Two of these springs press a cooling plate onto a laptop's CPU, so 400,000 are needed a year. Each serves two screws. From the plate's centre, the spring is fixed on the plate's top by two staked copper bosses that fill 2.3 mm holes at (14.5, ±3.75) mm. The screws stand at (23, ±20) mm, with 3 mm shoulders and 4.5 mm heads. When a shoulder has seated on its post, the underside of the head is 0.5 mm above the plate's top, and there each arm should push with 5 to 12.5 N. The screws must be free to tilt a little in the arms. The plate ends at x = 17 mm and y = ±14.5 mm, and a heat pipe lies inside x = 7.6 mm.

A flat strip would lie just below the seated screw head and not press at all. So each arm steps up 1.04 mm, starting 9 mm from the middle. Its top then stands 1.5 mm above the plate, and the screw draws it down by 1 mm.

The strip is full-hard 301 stainless, 0.45 mm thick and 5 mm wide. With 11 mm of overhang and 5.25 mm back to the boss, an arm gives about 11 N at 1 mm if it doesn't twist. The tip lies 8.5 mm to one side, which softens it to an estimated 9 N, still to be tested. A 0.7 mm strip would be nearly four times as stiff and overload the chip.

It is stamped in a progressive die. Hard strip cracks in tight bends, so the step turns only 35 degrees, at an inside radius of four thicknesses (1.8 mm). The 3.4 mm tip holes let the 3 mm shoulders tilt.

The model, in CadQuery:

```python
"""CPU spring."""

from math import cos, radians, sin, tan
import cadquery as cq

CPU_PLATE = (34, 29)
RIVET_HOLE = 2.3
CPU_SPRING_T, CPU_SPRING_W, CPU_SCREW, CPU_JOGGLE_Y = 0.45, 5, (23, 20), 9
CPU_SPRING_X = (CPU_PLATE[0] - CPU_SPRING_W) / 2
CPU_RIVETS = [(CPU_SPRING_X, y) for y in (-3.75, 3.75)]
JOGGLE_ANGLE, JOGGLE_R, JOGGLE_FLAT = 35, 4, 1.2  # radius and flat in thicknesses
TIP_HOLE = 3.4


def rounded(workplane, corners, height):
    """A prism through corners (x, y) or (x, y, radius)."""
    plane = workplane.plane
    body = workplane.polyline([c[:2] for c in corners]).close().extrude(height)
    for x, y, *radius in corners:
        if radius:
            body = (
                body.edges(cq.selectors.ParallelDirSelector(plane.zDir))
                .edges(cq.selectors.NearestToPointSelector(plane.toWorldCoords((x, y)).toTuple()))
                .fillet(radius[0])
            )
    return body


def joggle_size(t):
    """Run and rise of the step in a spring arm."""
    a, sweep_r = radians(JOGGLE_ANGLE), (2 * JOGGLE_R + 1) * t
    return sweep_r * sin(a) + JOGGLE_FLAT * t * cos(a), sweep_r * (1 - cos(a)) + JOGGLE_FLAT * t * sin(a)


def joggled_strip(t, start, reach=40):
    """A wide strip that steps up at y = start."""
    run, rise = joggle_size(t)
    r, half = JOGGLE_R * t, tan(radians(JOGGLE_ANGLE / 2))
    underside = [(-reach, 0), (start + (r + t) * half, 0, r + t), (start + run - r * half, rise, r), (reach, rise)]
    top = [(reach, rise + t), (start + run - (r + t) * half, rise + t, r + t), (start + r * half, t, r), (-reach, t)]
    return rounded(cq.Workplane("YZ", origin=(-reach, 0, 0)), underside + top, 2 * reach)


def cpu_spring_arm(height):
    """One arm of the spring as seen from above, from the middle to the screw."""
    half = CPU_SPRING_W / 2
    x, (tip_x, tip_y) = CPU_SPRING_X, CPU_SCREW
    corners = [
        (x - half, 0),
        (x + half, 0),
        (x + half, tip_y - half, 1.5),
        (tip_x, tip_y - half),
        (tip_x, tip_y + half),
        (x + half, tip_y + half, 3),
        (x - half, tip_y - 3, 3),
    ]
    tip = cq.Workplane("XY").center(tip_x, tip_y).circle(half).extrude(height)
    tip_hole = cq.Workplane("XY").center(tip_x, tip_y).circle(TIP_HOLE / 2).extrude(height)
    rivet_holes = cq.Workplane("XY").pushPoints(CPU_RIVETS).circle(RIVET_HOLE / 2).extrude(height)
    return rounded(cq.Workplane("XY"), corners, height).union(tip).cut(tip_hole).cut(rivet_holes)


result = (
    cpu_spring_arm(3)
    .intersect(joggled_strip(CPU_SPRING_T, CPU_JOGGLE_Y))
    .mirror("XZ", union=True)
)
```
